A robot's upper arm has a belt drive on one side and cables on the other. We want one cover that fits either side. Datum: the elbow axis, z up the arm; depth is measured out from the casting's flat seat.

The seat has M4 threads at (0, −178), (−58, −57), (58, −57) and (0, 65). The casting's outline there is about 120 mm wide at the lower end and 140 mm at the elbow, with a rounded end about that axis, and the cover should carry on its shape without a step. The drive stands up to 34 mm out from the seat. The cover carries no load beyond a knock, but it comes off often in class. White, indoors, 60 a year.

A doubly curved shell at 60 a year will not repay a mould, so it is printed in PA12 powder and painted.

The outside continues the casting's surface and stands about 45 mm out at its deepest. The wall is 2.5 mm, which leaves some 8 mm over the belt drive. The shape is symmetrical front to back, and so is the screw pattern, so the same piece turned half round fits the other side.

The screws do not clamp the thin shell. Each sits at the bottom of an 8.5 mm well, with 4 mm of plastic under its head, close to the casting. The wells' walls are posts 12.5 mm across, which also stiffen the shell against a knock. The heads are sunk below the surface, and a long key reaches all four from outside.

The part in FreeCAD (millimetres):

```python
"""Upper arm cover, as it sits on the arm's right side. The origin is on the shoulder axis, in the arm's middle: the elbow axis lies at z = 365 and the casting's seat at y = -93, with the cover's depth toward -y."""

import math
import FreeCAD as App
import Part
from FreeCAD import Vector

FAR = 500  # past any piece that is cut with it
CLEAR = {2.5: 2.9, 3: 3.4, 4: 4.5, 5: 5.5, 6: 6.6, 8: 9, 10: 11}  # clearance holes


def grid(dx, dy, x=0, y=0):
    """The corners of a rectangle about x, y; two spots if one side is 0."""
    return sorted({(x + i * dx / 2, y + j * dy / 2) for i in (-1, 1) for j in (-1, 1)})


UPPER_ARM = 365  # shoulder axis to elbow axis
DRAFT = 1.5
SLOPE = math.tan(math.radians(DRAFT))
COVER_WALL = 2.5
COVER_SEAT = 4  # plastic under a cover screw's head
ELBOW_R = 73
UPPER_ROWS = [(40, 58, 61, 3.5), (90, 58, 60, 3.5), (135, 59, 59, 3.5), (157, 68, 60, 3.6), (177, 96, 61, 4), (198, 127, 63, 4.6), (224, 137, 66, 5), (UPPER_ARM - 12, 138, ELBOW_R - 1, 5), (UPPER_ARM + ELBOW_R, 138, ELBOW_R, 5)]
UPPER_SIDE = 93
UPPER_COVER_SCREWS = [(0, 187), *grid(116, 0, 0, 308), (0, UPPER_ARM + 65)]


def studs(y, spots, d, length):
    """Cylinders that stand on the face y to the right of the middle, spots as (x, z)."""
    return [Part.makeCylinder(d / 2, length, Vector(u, -y, v), Vector(0, -1, 0)) for u, v in spots]


def block(x0, x1, y0, y1, z0, z1):
    return Part.makeBox(abs(x1 - x0), abs(y1 - y0), abs(z1 - z0), Vector(min(x0, x1), min(y0, y1), min(z0, z1)))


def spline(points, start, end):
    """A cubic curve through points at the parameters 0, 1, 2 and so on, with start and end as its end derivatives."""
    n = len(points) - 1
    sweep = [(points[0] + start * (1 / 3), 0)]
    for k in range(1, n):
        a = 1 / 4 if k == 1 else 1 / 6
        c = 1 / 4 if k == n - 1 else 1 / 6
        r, g = sweep[-1]
        m = 1 - a - c - a * g
        sweep.append(((points[k] - r * a) * (1 / m), c / m))
    poles = [points[-1], points[-1] - end * (1 / 3)]
    for r, g in reversed(sweep):
        poles.append(r - poles[-1] * g)
    poles.append(points[0])
    curve = Part.BSplineCurve()
    curve.buildFromPolesMultsKnots(poles[::-1], [4] + [1] * (n - 1) + [4], [float(k) for k in range(n + 1)], False, 3)
    return curve


def section(x, y0, y1, z0, z1, n, slope):
    """A closed outline at the height x; its z0 and z1 run across the arm."""
    y, half, edges = (y0 + y1) / 2, (y1 - y0) / 2, []
    for high in (z1, z0):
        lean = min(slope * abs(high), 0.6 * half)
        turns = [k * math.pi / 200 for k in range(201)]
        rise = [abs(math.sin(t)) ** (2 / n) if 0 < k < 200 else 0 for k, t in enumerate(turns)]
        fine = [Vector(-high * r, y + (half - lean * r) * math.copysign(abs(math.cos(t)) ** (2 / n), math.cos(t)), x) for t, r in zip(turns, rise)]
        run = [0]
        for a, b in zip(fine, fine[1:]):
            run.append(run[-1] + (b - a).Length)
        points = [fine[0]]
        for k in range(1, 12):
            s = run[-1] * k / 12
            i = sum(r <= s for r in run) - 1
            points.append(fine[i] + (fine[i + 1] - fine[i]) * ((s - run[i]) / (run[i + 1] - run[i])))
        points.append(fine[-1])
        start, end = [Vector(-way * high, -lean, 0).normalize() * (run[-1] / 12) for way in (1, -1)]
        if high < 0:  # back to the first edge's start
            points, start, end = points[::-1], end * -1, start * -1
        edges.append(spline(points, start, end).toShape())
    return Part.Wire(edges)


def rounded(row, depth, edge):
    """Rows that close an end over depth: a barrel about y whose side edges have the radius edge."""
    x, y0, y1, z0, z1, n = row
    rows = []
    for f in (0.06, 0.14, 0.22, 0.3, 0.4, 0.5, 0.6, 0.7, 0.8, 0.87, 0.93, 0.97, 0.99, 1):
        t = abs(depth) * (1 - math.sqrt(1 - f * f))
        inset = edge - math.sqrt(edge ** 2 - max(edge - t, 0) ** 2)
        rows.append((x + math.copysign(t, depth), y0 + inset, y1 - inset, z0 * f, z1 * f, n))
    return rows


def even(rows, count):
    """Rows at even steps, on curves that pass through the given ones and never overshoot them."""
    steps = [math.hypot(b[0] - a[0], max(abs(v - u) for u, v in zip(a[1:5], b[1:5]))) for a, b in zip(rows, rows[1:])]
    rates = [[(v - u) / h for u, v in zip(a, b)] for a, b, h in zip(rows, rows[1:], steps)]
    slopes = [rates[0], *([2 * p * q / (p + q) if p * q > 0 else 0 for p, q in zip(a, b)] for a, b in zip(rates, rates[1:])), rates[-1]]
    out = []
    for i in range(count):
        s, k = i * sum(steps) / (count - 1), 0
        while k < len(steps) - 1 and s > steps[k]:
            s, k = s - steps[k], k + 1
        t, h = s / steps[k], steps[k]
        out.append([(1 + 2 * t) * (1 - t) ** 2 * a + t * (1 - t) ** 2 * h * p + t * t * (3 - 2 * t) * b + t * t * (t - 1) * h * q for a, b, p, q in zip(rows[k], rows[k + 1], slopes[k], slopes[k + 1])])
    return out


def sculpted(rows, wall, end, count):
    """A smooth solid along z. end: (depth, edge) closes that end. With wall: the room inside."""
    if wall:
        near = [(rows[max(k - 1, 0)], rows[min(k + 1, len(rows) - 1)]) for k in range(len(rows))]
        rows = [(r[0], *(r[i] + wall * math.hypot(1, (b[i] - a[i]) / (b[0] - a[0])) * (1 if i % 2 else -1) for i in range(1, 5)), r[5]) for r, (a, b) in zip(rows, near)]
    rows = rows[:-1] + rounded((rows[-1][0] - wall, *rows[-1][1:]), wall - end[0], end[1] - wall)[::-1]
    rows = even(rows, count)
    near = [(rows[max(k - 1, 0)], rows[min(k + 1, count - 1)]) for k in range(count)]
    steep = [min(math.hypot(1, max(abs(b[1] - a[1]), abs(b[2] - a[2])) / (b[0] - a[0])), 4) for a, b in near]
    return Part.makeLoft([section(*r, SLOPE * s) for r, s in zip(rows, steep)], True, False, False, 8)


def centred(rows):
    return [(x, -y, y, -z, z, n) for x, y, z, n in rows]


def upper_arm_skin(wall=0):
    return sculpted(centred(UPPER_ROWS), wall, end=(ELBOW_R, 26), count=34)


def well(thread):
    return 2 * thread + 0.5


skin = upper_arm_skin()
room = upper_arm_skin(COVER_WALL)
bounds = (-FAR, FAR, -FAR, -UPPER_SIDE, 0, FAR)
screws = UPPER_COVER_SCREWS
thread = 4

hollow = room
for stud in studs(UPPER_SIDE - 5, screws, well(thread) + 4, 90):
    hollow = hollow.cut(stud)

shell = skin.common(block(*bounds)).cut(hollow)
for stud in studs(UPPER_SIDE + COVER_SEAT, screws, well(thread), 90):
    shell = shell.cut(stud)
for hole in studs(UPPER_SIDE, screws, CLEAR[thread], COVER_SEAT):
    shell = shell.cut(hole)

result = shell
Part.show(result)
```
